Compost falls inside the conveyor's belt loop and would be carried into the tail drum. Please design the piece that clears it off the lower strand first.

The datum is the inner face of that strand, on the belt's centre line under a crossbar. The belt is 370 mm wide and runs at 150 mm/s toward the drum. It is 3 mm thick, weighs 1.26 kg a metre and hangs free between drums whose axes are 1550 mm apart; the tail drum's axis is 178 mm from the crossbar's middle. The crossbar is 16 mm square. Its underside lies 11 mm above the belt, and it has two 5.5 mm holes, 97 mm each side of the centre, for M5 × 25 screws from above. The side frames are 211 mm from the centre, but their lower flanges, level with the strand, reach in to 194 mm. A guard stands 119 mm from the bar's middle on the drum's side; the other side is free for 300 mm. The compost is wet and gritty, and the belt is polyurethane. 20 a year.

A straight bar would only pile the compost up, so this is a V with its nose against the oncoming belt. Each limb sweeps back 130 mm over 188 mm and sheds compost over its own edge. The tips reach 3 mm past the belt and end 6 mm short of the frames' flanges.

It is milled from 15 mm acetal, which slides on polyurethane without lubricant and doesn't rust. Hung 11 mm above the belt, a 12 mm plate would reach 1 mm below the line of a straight strand. That wouldn't close the gap, because the strand sags: at a tension of 1000 N it hangs 12.3 N/m × 0.263 m × 1.287 m / (2 × 1000 N) = 2.1 mm low at the nose, so 1.1 mm would stay open there and grit would pass on to the drum. The 15 mm plate reaches 4 mm below the line at its nose.

Its underside rises 2 mm from the nose to the rear tips, which lie 97 mm from the drum's axis. If it were flat, the tips would hold the strand 4 mm low, and at the nose it would hang 4 mm × 1.287 / 1.453 + 12.3 N/m × 0.166 m × 1.287 m / (2 × 1000 N) = 4.9 mm low, 0.9 mm clear of the plate. With the tips 2 mm low, the same sum gives 1.8 + 1.3 = 3.1 mm, so the nose presses the strand down by another 0.9 mm. The tips press too, as a strand held by the nose alone would pass them 4 mm × 97 / 263 + 0.1 mm = 1.6 mm low. Between nose and tips the strand sags under 0.05 mm. The nose keeps its contact down to a tension of 600 N, so the belt must not run slacker than that.

The plate bears on the belt with only about 13 N and lengthens its path by under 0.1 mm, so the tension hardly changes. At the guard, 59 mm from the drum's axis, the strand lies 2 mm × 59 / 97 = 1.2 mm low. That widens the guard's gap to the belt from 3.5 to 4.7 mm, still under the 5 mm allowed there.

The limbs measure 36 mm along the belt, and the two M5 threads lie in their middle, directly under the crossbar. An M5 × 25 screw leaves 9 mm in the plate after the 16 mm bar. The plate is 14 mm thick there, so the screw's end stays 5 mm clear of the belt side. The rear tips end 81 mm behind the bar's middle, 38 mm short of the guard.

The part in CadQuery (millimetres):

```python
"""Plough. Its nose meets the return strand first, and sheds the compost over both edges.

The origin is on the plate's top, under the crossbar's middle and 11 above the belt; y points against the belt's travel.
"""

import cadquery as cq

PLOUGH_X, PLOUGH_NOSE, PLOUGH_SWEEP, PLOUGH_W, PLOUGH_T = 188, 85, 130, 36, 15  # sweeps the inside of the return strand
PLOUGH_RISE = 2  # of the underside, from the nose to the rear tips, as the strand climbs to the drum
PLOUGH_SCREW = 97
SIDES = (-1, 1)

edge = [(-PLOUGH_X, PLOUGH_NOSE - PLOUGH_SWEEP), (0, PLOUGH_NOSE), (PLOUGH_X, PLOUGH_NOSE - PLOUGH_SWEEP)]
length = PLOUGH_SWEEP + PLOUGH_W
front, back = PLOUGH_NOSE + length, PLOUGH_NOSE - 2 * length  # the cut under the plate runs out past both ends
below = [(front, -PLOUGH_T - PLOUGH_RISE), (back, 2 * PLOUGH_RISE - PLOUGH_T), (back, -2 * PLOUGH_T), (front, -2 * PLOUGH_T)]

result = (
    cq.Workplane("XY")
    .polyline([(x, y - PLOUGH_W) for x, y in edge] + edge[::-1])
    .close()
    .extrude(-PLOUGH_T - PLOUGH_RISE)
    .cut(cq.Workplane("YZ").polyline(below).close().extrude(PLOUGH_X + 1, both=True))  # leaves PLOUGH_T at the nose
    .pushPoints([(s * PLOUGH_SCREW, 0) for s in SIDES])
    .hole(5)  # M5
)
```
